In a robot's wrist, two equal bevel gears turn a drive through 90° at a ratio of 1. Both are this part, so we need 6,000 a year. They pass 33 N m, 82 at peak.

Distances are from the point where the axes cross. Each gear sits on a 30.02 shaft seat that ends at a collar at 78, with a 1 mm setting shim before the collar. The key is 8 × 7 × 20, centred at 66, and stands out 3. One gear goes in on its shaft through a bore of 66.

A smaller bevel gear on the same crossing point turns separately inside that one. Its rim ends at 24, and its hub, 26 across, and a 28 thrust bearing lie in your bore.

The gears run in grease. We can't grind or lap teeth.

The 66 bore limits the size. Twenty teeth of module 3 have a pitch diameter of 60, and the tips are turned to 63.5, which leaves 1.25 all round.

The teeth are 11 long. At their middle the peak torque makes 82 / 0.0261 = 3.1 kN. The collar lies far behind them, so a 42 hub runs back to 77 and meets the shim, which sets the tooth contact.

The bore is 29.98 right through. It grips the seat by 0.04 and is wide enough for the smaller gear's hub and the thrust bearing. The front face lies at 25.2 and clears the smaller gear's rim by about 1.

The blank is turned from 16MnCr5 and the tooth gaps are milled. After case-hardening only the bore is ground.

CAD program (CadQuery, mm):

```python
"""Large mitre gear."""

import math
import cadquery as cq

LEAD = 0.5  # lead-in chamfers
TIGHT = 0.02  # on the diameter of pressed shafts
KEY = (8, 7, 20)  # DIN 6885-1: width, height, length
KEY_DEPTH = {5: 3, 6: 3.5, 7: 4, 8: 5}  # in the shaft, by height
BACKLASH = 0.02
SHIM = 1  # DIN 988, chosen on assembly to set each mitre gear's depth

module, teeth, face = 3, 20, 11
bore, hub_d = 30 - TIGHT, 42
back = 78 - SHIM  # from the apex to the hub's end
tip_d = 63.5  # the tips are turned to pass the bores before them
recess = 1


def polar(r, angle):
    return r * math.cos(math.radians(angle)), r * math.sin(math.radians(angle))


def keyway_top(key, d):
    return d / 2 + key[1] - KEY_DEPTH[key[1]] + 0.2


def half_tooth(module, teeth, r, backlash=BACKLASH):
    """Half the angle that a 20 degree involute tooth spans at a radius."""
    pitch_r, pressure = module * teeth / 2, math.radians(20)
    roll = math.acos(min(pitch_r * math.cos(pressure) / r, 1))
    return math.degrees((math.pi / 2 - backlash) / teeth + math.tan(pressure) - pressure - math.tan(roll) + roll)


def mitre_point(height, share=1.0):
    """(radius, z) so far above the pitch cone at the teeth's heel, drawn toward the apex by share."""
    pitch_r = module * teeth / 2
    return (pitch_r + height * math.sqrt(0.5)) * share, (pitch_r - height * math.sqrt(0.5)) * share


def mitre_blank():
    toe = 1 - face * math.sqrt(2) / (module * teeth)
    tip, toe_tip = mitre_point(module), mitre_point(module, toe)
    heel_z = mitre_point(-1.25 * module)[1] + 0.5
    front = mitre_point(-1.25 * module, toe)[1] + recess
    bore_r, hub_r, tip_r = bore / 2, hub_d / 2, tip_d / 2
    return [
        toe_tip,
        (tip_r, tip_r * tip[1] / tip[0]),
        (tip_r, sum(tip) - tip_r),
        (sum(tip) - heel_z, heel_z),
        (hub_r, heel_z),
        (hub_r, back - LEAD),
        (hub_r - LEAD, back),
        (bore_r + LEAD, back),
        (bore_r, back - LEAD),
        (bore_r, front),
        (sum(toe_tip) - front, front),
    ]


def mitre_section():
    """The gap between two teeth at their heel, which is that of the back cone's spur gear."""
    spur_teeth = teeth * math.sqrt(2)
    spur_r = module * spur_teeth / 2
    flank = []
    for height in [module * h for h in (-1.25, -0.6, -0.2, 0.25, 0.7, 1.3)]:
        r = spur_r + height
        radial, across = polar(r, 180 / spur_teeth - half_tooth(module, spur_teeth, r, 2 * BACKLASH))
        x, z = mitre_point(radial - spur_r)
        flank.append((x, across, z))
    return [cq.Vector(x, -y, z) for x, y, z in flank[::-1]] + [cq.Vector(*p) for p in flank]


gap = cq.Solid.makeLoft(
    [cq.Wire.makePolygon([p * share for p in mitre_section()], close=True) for share in (0.55, 1.1)],
    True,
)
gaps = (
    cq.Workplane("XY")
    .polarArray(0, 180 / teeth, 360, teeth)
    .eachpoint(lambda loc: gap.moved(loc), True)
)

keyway = (
    cq.Workplane("XY", origin=(0, 0, 10))
    .box(keyway_top(KEY, bore), KEY[0], back - 10, centered=(False, True, False))
)

result = (
    cq.Workplane("XZ")
    .polyline(mitre_blank())
    .close()
    .revolve(360, (0, 0, 0), (0, 1, 0))
    .cut(gaps)
    .cut(keyway)
)
```
